Round the front of a driverless truck we need a low skirt that carries the safety bumper.

Positions are from the truck's centre line (x), the fork heels (y, forward to the body's front) and the floor (z). It fastens to two uprights, faces at y 379, x ±60, and to two side lugs, faces at x ±354, y 187; all reach from z 65 to 120. Behind the lugs, the body's side covers, outer faces at x ±360, end at y 150. Inside, the steered wheel unit sweeps a 111 mm radius about x 232, y 262. Outside, nothing may pass 1330 mm from x 0, y -910, about which the truck turns.

The bumper stands 30 mm out from the skirt, is bent to your outline, needs backing from z 25 to 47, and has one lead. Scanner beams pass over it from z 128 up. Keep 20 mm off the floor. The truck can push with 1.5 kN before its wheel slips. 300 a year.

Between a front upright and a side lug, 440 mm of skirt is unsupported, measured round the corner. A 1.5 kN push there bends it with about 1500 x 440 / 8 = 83 N m. A 95 mm strip of 2 mm sheet would see over 1000 MPa and fold. In 6 mm S235 it is 145 MPa, and about 200 at the screw holes.

One laser-cut strip is rolled to a U, 720 mm wide, with 125 mm corners. Square corners would reach 1344 mm from the turning point; these reach 1318. Corners of 150 mm would cut into the wheel's sweep.

The bumper, 30 mm outside the 125 mm corners, reaches 1348 mm, which is 18 mm over the limit. The wheel's sweep leaves only 6 mm to pull the skirt in, and no other shape of skirt cures the rest: the sweep itself reaches 1195 + 111 = 1306 mm, so a 30 mm bumper laid straight on it would still reach 1336. The lead engineer must therefore choose before the skirt is made: either the truck is given 1350 mm to turn in, or the bumper stands out no more than 11 mm, and that only if the truck can still stop within the little that so thin a bumper gives. The skirt below suits the first choice as it is. Within 1330 mm it misses the need, because it carries the 30 mm bumper past the limit.

It runs from z 25 to 120, behind the bumper and below the scanner beams. Eight countersunk M6 holes hold it to uprights and lugs, with no heads standing out. Four 5.5 mm holes take the bumper's screws and one of 14 mm its lead.

The part in CadQuery (millimetres):

```python
"""Skirt. Carries the bumper, and arches round the wheels from the front uprights to the side lugs."""

import cadquery as cq

SIDES = (-1, 1)  # left and right, seen from the fork tips
CLEAR = {5: 5.5, 6: 6.6}
BODY_X = 360
BODY_FRONT = 385
CORNER_R = 125
SEAM_Y = 150  # front edge of the side covers
SKIRT_Z = 25
SKIRT_T = 6
SKIRT_SCREW_Z = (78, 104)
SKIRT_LUG_Y = 187
SCAN_GAP = (120, 144)
BUMPER_Z = 37
BUMPER_FRONT, BUMPER_SIDE, BUMPER_LEAD = 170, 200, (-36, BUMPER_Z)  # screws along x and along y; lead
WALL_X = 60


def wrap_round(t):
    """A block with rounded front corners, t inside the outer face of the skirt."""
    return (
        cq.Workplane("XY", origin=(0, SEAM_Y + 1, SKIRT_Z))
        .box(
            2 * (BODY_X - t),
            BODY_FRONT - t - SEAM_Y - 1,
            SCAN_GAP[0] - SKIRT_Z,
            centered=(True, False, False),
        )
        .edges("|Z and >Y")
        .fillet(CORNER_R - t)
    )


def sunk(body, d, plane, points, depth):
    """Countersunk clearance holes for ISO 10642."""
    return (
        body.copyWorkplane(cq.Workplane(plane))
        .pushPoints(points)
        .cskHole(CLEAR[d], 2.24 * d, 90, depth=depth)
    )


skirt = wrap_round(0).cut(wrap_round(SKIRT_T))

# front: local x is up, local y is along x
front = cq.Plane.named("ZX", origin=(0, BODY_FRONT, 0))
skirt = (
    skirt.copyWorkplane(cq.Workplane(front))
    .pushPoints([(BUMPER_LEAD[1], BUMPER_LEAD[0])])
    .hole(14, SKIRT_T)
)
skirt = (
    skirt.copyWorkplane(cq.Workplane(front))
    .pushPoints([(BUMPER_Z, s * BUMPER_FRONT) for s in SIDES])
    .hole(CLEAR[5], SKIRT_T)
)
skirt = sunk(skirt, 6, front, [(z, s * WALL_X) for s in SIDES for z in SKIRT_SCREW_Z], SKIRT_T)

# sides: local y is up
for s in SIDES:
    side = cq.Plane(origin=(s * BODY_X, 0, 0), xDir=(0, s, 0), normal=(s, 0, 0))
    skirt = (
        skirt.copyWorkplane(cq.Workplane(side))
        .pushPoints([(s * BUMPER_SIDE, BUMPER_Z)])
        .hole(CLEAR[5], SKIRT_T)
    )
    skirt = sunk(skirt, 6, side, [(s * SKIRT_LUG_Y, z) for z in SKIRT_SCREW_Z], SKIRT_T)

result = skirt
```
